Needed: 200 a year of the bracket that carries the vertical slide at the front of a probe positioner. Datum: centre of the rail seats, which face forward.

- Two outer rails of a crossed roller guide, each 30 long, 5.7 wide, 6 high, stand upright with their outer edges 30 mm apart. M2 screws hold them 7.5 mm above and below centre, 2.5 mm in from the outer edge. All play must be adjustable out.
- The moving carriage has a central rib 6 mm wide, running close to the seats' plane. A slot in it takes a 2.5 mm dowel, 9.5 mm above centre, which limits travel and takes the return spring's 8 N.
- The bracket hangs from a horizontal plate. The plate's underside is 15.5 mm above centre and its front edge 4 mm behind the seats. Two M2 screws come down through it, 6.5 mm either side of centre and 7 mm behind the seats.
- Moving weight with load: about 4 N. The needle must not shift by micrometres.

Straight rails need straight seats, so this is a C45 block, 35 x 35 x 15 mm, milled, stress relieved and ground on the seats and shoulders. Steel also expands with the rails, which keeps their preload.

The channel leaves side walls 2.5 and 2.3 mm thick. The thicker one is the locating shoulder. The other stands back 0.2 mm and has two M2 set screws that press its rail inward until the play is gone. Undercuts in both corners let the grinding wheel run out. Between the seats the floor is 0.5 mm lower, so the carriage's rib cannot touch.

The dowel's hole is reamed 0.02 mm under size for a press fit and goes right through.

At the top rear edge a step 2 mm high and 5 mm deep fits under the plate and against its front edge. The step squares the bracket, and the two M2 screws only clamp it.

CAD program (OpenSCAD, mm):

```openscad
// Z guide, drawn lying on its back. The origin is the centre of the rail seats; as fitted, x points up and z forward.

$fn = 96;
eps = 0.01;

WIDTH = 35;
HALF = WIDTH / 2;
RAIL_W = 5.7;
RAIL_H = 6;
RAIL_HOLES = [-7.5, 7.5];
RAIL_EDGE = 2.5;
CHANNEL = 15;
RELIEF = 0.5;
// stock on the rail seats and shoulders; the wheel runs out in their corners
GRIND = 0.1;
UNDERCUT_W = 0.6;
UNDERCUT_D = 0.4;
PRELOAD_GAP = 0.2;
STOP_D = 2.5;
STOP_AT = 9.5;
HOLE_UNDER = 0.02;
STAGE_Y = -7.5;
SADDLE_Z = 60;
TABLE_T = 3;
TOP_Z = SADDLE_Z + RAIL_H + TABLE_T;
TOP_FRONT = -28;
GUIDE_SCREWS = [[-6.5, -25], [6.5, -25]];
GUIDE_Y = -39.5;
GUIDE_Z = 53.5;
GUIDE_T = 9;

UP = [0, 0, 0];
RIGHT = [0, 90, 0];
BACK = [-90, 0, 0];

// Box between two limits on each axis
module block(x, y, z) {
    translate([x[0], y[0], z[0]])
        cube([x[1] - x[0], y[1] - y[0], z[1] - z[0]]);
}

// Holes drilled into the face that looks the given way
module holes(face, points, d, depth) {
    for (p = points)
        translate(p) rotate(face) translate([0, 0, -depth])
            cylinder(d = d, h = depth + eps);
}

function rail_holes(row, z) = [for (x = RAIL_HOLES, y = [-row, row]) [x, y, z]];

// Seats of two outer rails on z = 0, along x, with preload screws on one side and the stop pin's hole.
module channel() {
    along = [-HALF - eps, HALF + eps];
    undercut = CHANNEL + UNDERCUT_D;

    block(along, [-CHANNEL, CHANNEL + PRELOAD_GAP], [0, RAIL_H + eps]);
    block(along, [-undercut, undercut + PRELOAD_GAP], [GRIND, GRIND + UNDERCUT_W]);
    block(along, [RAIL_W - CHANNEL, CHANNEL - RAIL_W], [-RELIEF, eps]);
    holes(BACK, [for (x = RAIL_HOLES) [x, HALF, RAIL_H / 2]], 2, HALF - CHANNEL);
    holes(UP, [[STOP_AT, 0, 0]], STOP_D - HOLE_UNDER, GUIDE_T + eps);
}

ledge = TOP_Z - GUIDE_Z;
ahead = GUIDE_Y - STAGE_Y;

difference() {
    block([-HALF, HALF], [-HALF, HALF], [-GUIDE_T, RAIL_H]);
    block([ledge, HALF + eps], [-HALF - eps, HALF + eps], [-GUIDE_T - eps, ahead - TOP_FRONT]);
    channel();
    holes(UP, rail_holes(CHANNEL - RAIL_EDGE, 0), 2, 5);
    holes(RIGHT, [for (s = GUIDE_SCREWS) [ledge, s[0], ahead - s[1]]], 2, 5.5);
}
```
